A small solenoid pulls an optical slide inside an ellipsometer's arm, and this part holds it on the arm's flat side; 30 a year. From the beam's axis on that side face, with y to the rear, z away from the sample and x outward, the plunger's axis lies at y 32, z −12.5 and enters the arm through a Ø11 hole; the solenoid, 30 × 16 × 14 mm, is centred at x 21, its base 7.9 mm behind the plunger's axis, with two M3 threads 15 mm apart along x. The arm offers M4 threads at y 21 and 38, z 10, and Ø3 dowels at y 29.5, z 16 and y 48, z 3. A folded 1 mm cover must close it, a Ø5.5 cable leaves to the front in a bush for an 8 mm hole, and nothing may pass y 63 or z ±25; the pull reaches 8 N.

With only 8 N to hold, alignment and access decide the shape. It is a U milled from 6061-T6: a 5 mm base on the arm, and an 8 mm wall at either end, 48 mm high. Both sides and the top stay open, so the cutter gets in and the solenoid can be wired in place. The cover closes those three faces with six M2 screws in the walls.

The rear wall thickens into a pad that ends at y 39.9, which puts the plunger's axis at y 32. Two M3 × 20 screws come through the pad from behind, with their heads sunk 4 mm.

Two Ø3.03 holes fit the dowels, so the frame returns to its place after service, and two Ø4.5 holes take the M4 screws. The front wall has the cable's Ø8 hole. At 42 mm wide and ending at y 62.5, it stays inside its room with the cover on.

CAD program (build123d, mm):

```python
"""Drive frame. x = 0 lies on the arm's side face. Two end walls carry the cover; the solenoid seats on the rear wall's pad."""

from build123d import *

PITCH = {2: 0.4, 2.5: 0.45, 3: 0.5, 4: 0.7, 5: 0.8, 6: 1, 8: 1.25}
CLEARANCE = {2: 2.4, 2.5: 2.9, 3: 3.4, 4: 4.5, 5: 5.5, 6: 6.6, 8: 9}
COUNTERBORE = {3: 6, 4: 7.5, 5: 10, 8: 14}
DRILL_POINT = 0.3  # height of a 118 degree point, times the diameter
PILOT = 0.03
CAP, PAN, FLAT, GRUB, DOWEL = "ISO4762", "ISO7045", "ISO10642", "ISO4026", "ISO2338"
FASTENERS = {
    "Stay screw": (PAN, 4, 8), "Panel screw": (PAN, 4, 8), "Earth screw": (PAN, 4, 10), "Panel earth screw": (PAN, 4, 12),
    "Hood screw": (PAN, 4, 10), "Rear cover screw": (PAN, 4, 8),
    "Clip screw": (PAN, 4, 10), "Tie mount screw": (PAN, 3, 6), "Lacing bar screw": (PAN, 3, 6),
    "Mounting plate screw": (PAN, 4, 10), "Inlet screw": (FLAT, 3, 8), "Interlock screw": (PAN, 3, 16),
    "Supply screw": (PAN, 3, 5), "Laser supply screw": (CAP, 3, 30), "Control board screw": (PAN, 3, 6),
    "Index block screw": (CAP, 3, 16), "Index ring screw": (FLAT, 3, 10), "Arm screw": (CAP, 8, 45),
    "Arm dowel": (DOWEL, 5, 35), "Ring dowel": (DOWEL, 4, 10), "Knob set screw": (GRUB, 4, 10), "Bush set screw": (GRUB, 6, 8),
    "Stage plate screw": (CAP, 4, 20), "Pedestal screw": (CAP, 5, 20), "Retainer screw": (FLAT, 3, 8),
    "Height ring screw": (FLAT, 2.5, 8), "Tilt plate screw": (FLAT, 3, 12),
    "Lid screw": (FLAT, 2.5, 8), "Source nose screw": (CAP, 3, 30), "Nose dowel": (DOWEL, 3, 12),
    "Drum screw": (PAN, 2.5, 8), "Rail screw": (CAP, 2, 6),
    "Slide screw": (PAN, 2, 5), "Cell screw": (PAN, 2, 5), "Solenoid screw": (CAP, 3, 20),
    "Drive frame screw": (CAP, 4, 12), "Drive frame dowel": (DOWEL, 3, 10), "Cover screw": (PAN, 2, 5),
    "Monitor screw": (CAP, 3, 8), "Shutter pin": (DOWEL, 3, 8), "Mount screw": (CAP, 4, 20),
    "Tube screw": (FLAT, 2.5, 8), "Tag screw": (CAP, 4, 10), "Reader holder screw": (FLAT, 2.5, 8),
    "Receiver nose screw": (CAP, 3, 16), "Case screw": (CAP, 4, 30), "Hub set screw": (GRUB, 3, 4), "Reader screw": (CAP, 2, 4),
    "Shield screw": (FLAT, 3, 16), "Flange set screw": (GRUB, 3, 8), "Truing screw": (CAP, 2.5, 12), "Collar screw": (CAP, 3, 10),
    "Clamp screw": (CAP, 3, 12), "Diode holder screw": (PAN, 2.5, 8), "Detector board screw": (PAN, 3, 6), "Can screw": (FLAT, 2.5, 5),
}
LENGTH = {name: length for name, (_, _, length) in FASTENERS.items()}
SIDES = (-1, 1)
BLOCK_W = 80
RAIL_Y = 32
DRIVE_H, DRIVE_W, DRIVE_FRONT, DRIVE_REAR, COVER_T = 48, 42, 5.5, 62.5, 1
DRIVE_WALL = 8
DRIVE_BASE = 5
PLUNGER_HOLE = 11
COVER_SCREW_Y, COVER_SCREW_X = (DRIVE_FRONT + DRIVE_WALL / 2, DRIVE_REAR - DRIVE_WALL / 2), 8
DRIVE_CABLE_X, DRIVE_CABLE_HOLE = 25, 8
DRIVE_SCREWS, DRIVE_DOWELS = [(21, 10), (38, 10)], [(29.5, 16), (48, 3)]  # y, z
SOLENOID_X, SOLENOID_Z, SOLENOID_AXIS, SOLENOID_HOLES, SOLENOID_SINK = 61, -12.5, 7.9, 15, 4
SOLENOID_W = 16
SOLENOID_Y = RAIL_Y + SOLENOID_AXIS
DOWN = (Align.CENTER, Align.CENTER, Align.MAX)
TOP = Rot(0, 0, 0)
UNDER = Rot(180, 0, 0)
REAR = Rot(-90, 0, 0)
FRONT = Rot(90, 0, 0)
RIGHT = Rot(0, 90, 0)


def upright(points, y, way=REAR):
    """Places at the points (x, z) on the plane y."""
    return [Pos(x, y, z) * way for x, z in points]


def sideways(points, x):
    """Places at the points (y, z) on the plane x."""
    return [Pos(x, y, z) * RIGHT for y, z in points]


def pair(x, y=0):
    return [(side * x, y) for side in SIDES]


def cover_screws(out):
    """Places on the top and both sides of the drive frame, so far outside it."""
    faces = ((DRIVE_H + out, 0, RIGHT), (COVER_SCREW_X, DRIVE_W / 2 + out, TOP), (COVER_SCREW_X, -DRIVE_W / 2 - out, UNDER))
    return [Pos(x, y, z) * way for x, z, way in faces for y in COVER_SCREW_Y]


SOLENOID_SCREWS = [(SOLENOID_X - BLOCK_W / 2 + x, z) for x, z in pair(SOLENOID_HOLES / 2, SOLENOID_Z)]


def bore(d, depth):
    Cylinder(d / 2, depth, align=DOWN, mode=Mode.SUBTRACT)


def drill(d, depth):
    point = Solid.make_cone(d / 2, 0, DRILL_POINT * d, Plane((0, 0, -depth), z_dir=(0, 0, -1)))
    add(Solid.make_cylinder(d / 2, depth, Plane((0, 0, 0), z_dir=(0, 0, -1))).fuse(point), mode=Mode.SUBTRACT)


def tap(m, depth):
    """Blind thread; the core hole goes two pitches further."""
    bore(m, depth)
    drill(m - PITCH[m], depth + 2 * PITCH[m])


def tap_all(threads):
    for places, m, depth in threads:
        with Locations(places):
            tap(m, depth)


def counterbore(m, sink, depth):
    bore(CLEARANCE[m], depth)
    bore(COUNTERBORE[m], sink)


def drive_room():
    """Between the drive frame's walls, and open to both sides."""
    front, rear, pad = DRIVE_FRONT + DRIVE_WALL, DRIVE_REAR - DRIVE_WALL, SOLENOID_Z + SOLENOID_W / 2
    with BuildSketch(Plane.YZ.offset(DRIVE_BASE)) as room:
        Polygon((front, -DRIVE_W), (SOLENOID_Y, -DRIVE_W), (SOLENOID_Y, pad), (rear, pad), (rear, DRIVE_W), (front, DRIVE_W), align=None)
        fillet(room.vertices().sort_by_distance((SOLENOID_Y, pad, 0))[1:], 8.5)
    return room.sketch


with BuildPart() as frame:
    with Locations((0, DRIVE_FRONT)):
        Box(DRIVE_H, DRIVE_REAR - DRIVE_FRONT, DRIVE_W, align=(Align.MIN, Align.MIN, Align.CENTER))
    chamfer(frame.edges().filter_by(Axis.Y).group_by(Axis.X)[-1], COVER_T)
    extrude(drive_room(), DRIVE_H, mode=Mode.SUBTRACT)
    for points, d in (([(RAIL_Y, SOLENOID_Z)], PLUNGER_HOLE), (DRIVE_SCREWS, CLEARANCE[4]), (DRIVE_DOWELS, 3 + PILOT)):
        with Locations(sideways(points, DRIVE_BASE)):
            bore(d, DRIVE_BASE)
    with Locations(upright(SOLENOID_SCREWS, DRIVE_REAR)):
        counterbore(3, SOLENOID_SINK, DRIVE_REAR - SOLENOID_Y)
    with Locations(upright([(DRIVE_CABLE_X, 0)], DRIVE_FRONT, FRONT)):
        bore(DRIVE_CABLE_HOLE, DRIVE_WALL)
    tap_all([(cover_screws(0), 2, LENGTH["Cover screw"])])

result = frame.part
```
